Where a 3 mm fibre cord leaves a plug, it needs a guard against sharp bending; the cord's smallest bend radius is 30 mm. Distances run from the housing's rear face. Inside the two-part housing, a 5.6 mm opening leads to a groove of 6.5 mm diameter, from 0.85 to 2.05 mm deep. A crimped ring on the cord reaches 6 mm behind the face, 4.35 mm in diameter at first and 3.85 mm for its last 2.5 mm. A pull tab loops round the guard through a window 7.6 mm wide; its grip starts 31 mm back, 2.75 mm above the cord's axis, and moves 2.5 mm further back in use. The window's edge must never catch behind the guard, and the cord must be free to turn 45 mm behind the face. Two go on each of 100,000 cables a year.

Bending has to start gently, so the guard is soft TPE and gets weaker toward its tip. It tapers from 6.6 to 4.6 mm in diameter and ends 37 mm behind the housing, inside the 45 mm allowed.

That length also puts the tip 3.5 mm behind the window's edge with the tab pulled, so nothing can catch. The 6.6 mm body leaves 0.5 mm a side in the window.

Six pairs of slots, 0.3 mm wide and 3 mm apart, let it flex. Each pair is a quarter turn from the last, so it bends in every direction. Bridges 1.6 mm wide join the rings between them. All slots open along the mould's pull.

The slots are narrow so that they shut, and stiffen the guard, before the cord reaches its 30 mm radius. Pairs that bend the same way are 6 mm apart, and near the tip, where the guard's own radius is 2.5 mm, they shut at 6 × 2.5 / 0.3 = 50 mm, or 35 mm in a diagonal bend, where all pairs work. Slots 0.7 mm wide would shut only at 21 mm, or 15 mm diagonally. The mould's blades can be this thin because they stand at most 1.5 mm high, from the guard's outside to its bore.

At the front, a 6.4 mm lip ahead of a 5.6 mm neck is trapped when the housing closes, without glue. The bore steps down from the ring to the cord, always narrowing backward, so a single pin forms it and leaves through the front.

The part in OpenSCAD (millimetres):

```openscad
// Boot. The housing's rear face is at x = -10; the cord leaves toward -x, with its axis at z = 5.

$fn = 96;
eps = 0.01;

head_l = 10;
seam = 5;  // also the height of the cord and the fibres
cord_d = 3;
boot_d = 6.6;
boot_taper_x = -22;
boot_tip_d = 4.6;
boot_tip_x = -47;
boot_tip_bevel = 0.3;
slot_x = -27;
slot_pitch = 3;
slot_w = 0.3;
slots = 6;
bridge = 1.6;
lip_x = -9.1;
lip_d = 6.4;
boot_neck_d = 5.6;
stem_x0 = -12.5;
stem_x1 = -8;
spigot_x = -16;
ring_d = 4.35;
ring_tail_d = 3.85;
ring_step = 1;

// A solid about the cord's axis, from points [x, diameter].
module turned(profile, z = seam) {
    points = [
        [0, profile[0][0]],
        for (p = profile) [p[1] / 2, p[0]],
        [0, profile[len(profile) - 1][0]]
    ];
    translate([0, 0, z])
        rotate([0, 90, 0])
            rotate_extrude()
                polygon(points);
}

boot_bore = [
    [boot_tip_x - eps, cord_d],
    [boot_tip_x, cord_d],
    [spigot_x - 1.5, cord_d + 0.4],
    [spigot_x - 0.2, ring_tail_d],
    [stem_x0 - ring_step, ring_tail_d + 0.05],
    [stem_x0, ring_d],
    [stem_x1, ring_d + 0.1],
    [stem_x1 + eps, ring_d + 0.1]
];

module slot_pair() {
    for (side = [-1, 1])
        translate([0, side * (boot_d + bridge) / 2, 0])
            cube([slot_w, boot_d, boot_d], center = true);
}

module boot() {
    difference() {
        turned([
            [boot_tip_x, boot_tip_d - 2 * boot_tip_bevel],
            [boot_tip_x + 2 * boot_tip_bevel, boot_tip_d],
            [boot_taper_x, boot_d],
            [-head_l, boot_d],
            [-head_l, boot_neck_d],
            [lip_x, boot_neck_d],
            [lip_x, lip_d],
            [stem_x1, lip_d]
        ]);
        turned(boot_bore);

        // Pairs of slots, each a quarter turn from the last; they shut before the cord bends to a radius of 30
        for (k = [0 : slots - 1])
            translate([slot_x - k * slot_pitch, 0, seam])
                rotate([90 * k, 0, 0])
                    slot_pair();
    }
}

boot();
```
